- Takes the push of a 550 N gas strut into a machine hood's thin steel skin.
- Datum: the axis of the strut's upper pin, with the hood shut.
- The skin is 2 mm sheet. Its underside is an arc of radius 1,798 mm, centred 456 mm toward the hinge and 1,695 mm below the pin, which puts it 44 mm above the pin.
- The pin is a shoulder screw, 8 mm, with an M6 thread 11 mm long. The strut's eye runs 1 mm beside the lug.
- From shut to fully open, the push stays within 5° of the shut hood's level, away from the hinge.
- The hood's earth lead needs a welded M5 stud 150 mm toward the hinge and 67 mm above the pin.
- Opened many times a shift; 600 a year.

The force isn't large, but it acts 44 mm below the skin and so tries to roll the lug: 550 x 44 = 24 N m. A 60 mm lug would pass that into 2 mm sheet as a pair of forces of about 600 N. Stretched to 280 mm, it becomes a rib and the pair falls to about 130 N.

Its top edge follows the skin's arc for welding. It is deepest at the pin, with about 17 mm below the pin's axis, and tapers to 12 mm at both ends, so that the stiffness doesn't stop abruptly. The longer end points to the hinge and has room for the earth stud.

S235 welds well to the skin. At 10 mm thick it gives the M6 pin ten turns of thread without a nut. The outline is cut by laser, curve included; the pin's hole, drawn at 6 mm, is drilled 5 mm and tapped M6. The lug is powder coated after welding, with this thread and the earth stud masked.

CAD program (FreeCAD, mm):

```python
"""Hood strut lug, drawn where it lies in the machine with the hood shut: the pin's axis runs along Y at x = -400, z = 1370. +X points to the hinge, Z up."""

import math
import FreeCAD as App
import Part
from FreeCAD import Vector


def corner_arc(before, corner, after):
    """Start, middle and end of the arc that rounds a corner (x, z, radius)."""
    a, b, c = (Vector(p[0], 0, p[1]) for p in (before, corner, after))
    back, on = (a - b).normalize(), (c - b).normalize()
    half = back.getAngle(on) / 2
    reach = corner[2] / math.tan(half)
    return b + back * reach, b + (back + on).normalize() * (corner[2] / math.sin(half) - corner[2]), b + on * reach


LEFT = -572
ROOF = 1475
SKIN = 2
HOOD_EDGE, HOOD_EAVE, HOOD_KNEE, HOOD_RADIUS = 102, 1362, -255, 1800
STRUT_Y = -984
STRUT_HEAD = (-400, 1370)
STRUT_LUG = 10

# The hood's top line from hinge to eave
ARCH = [(HOOD_EDGE, ROOF), (HOOD_KNEE, ROOF, HOOD_RADIUS), (LEFT, HOOD_EAVE)]
CROWN = corner_arc(*ARCH)[0].x  # where the arch leaves the level
STRUT_EYE = 10
STRUT_SEAT = STRUT_Y - STRUT_EYE / 2 - 1  # the lug's face beside the strut's eye


def under_arch(x):
    """The height of the hood skin's underside."""
    return ROOF - HOOD_RADIUS + math.sqrt((HOOD_RADIUS - SKIN) ** 2 - (x - CROWN) ** 2)


def make_hood_strut_lug():
    """A rib that spreads the strut's push along the skin."""
    x, z = STRUT_HEAD
    left, right = x - 100, x + 180
    middle = (left + right) / 2

    low_left = Vector(left, 0, under_arch(left) - 12)
    low_right = Vector(right, 0, under_arch(right) - 12)
    top_left = Vector(left, 0, under_arch(left))
    top_middle = Vector(middle, 0, under_arch(middle))
    top_right = Vector(right, 0, under_arch(right))
    start, mid, end = corner_arc((low_left.x, low_left.z), (x, z - 18, 20), (low_right.x, low_right.z))

    profile = Part.Wire([
        Part.LineSegment(low_left, start).toShape(),
        Part.Arc(start, mid, end).toShape(),
        Part.LineSegment(end, low_right).toShape(),
        Part.LineSegment(low_right, top_right).toShape(),
        Part.Arc(top_right, top_middle, top_left).toShape(),
        Part.LineSegment(top_left, low_left).toShape(),
    ])
    lug = Part.Face(profile).extrude(Vector(0, STRUT_LUG, 0))
    lug.translate(Vector(0, STRUT_SEAT - STRUT_LUG, 0))

    bore = Part.makeCylinder(6 / 2, STRUT_LUG, Vector(x, STRUT_SEAT, z), Vector(0, -1, 0))
    return lug.cut(bore)


result = make_hood_strut_lug()
Part.show(result)
```
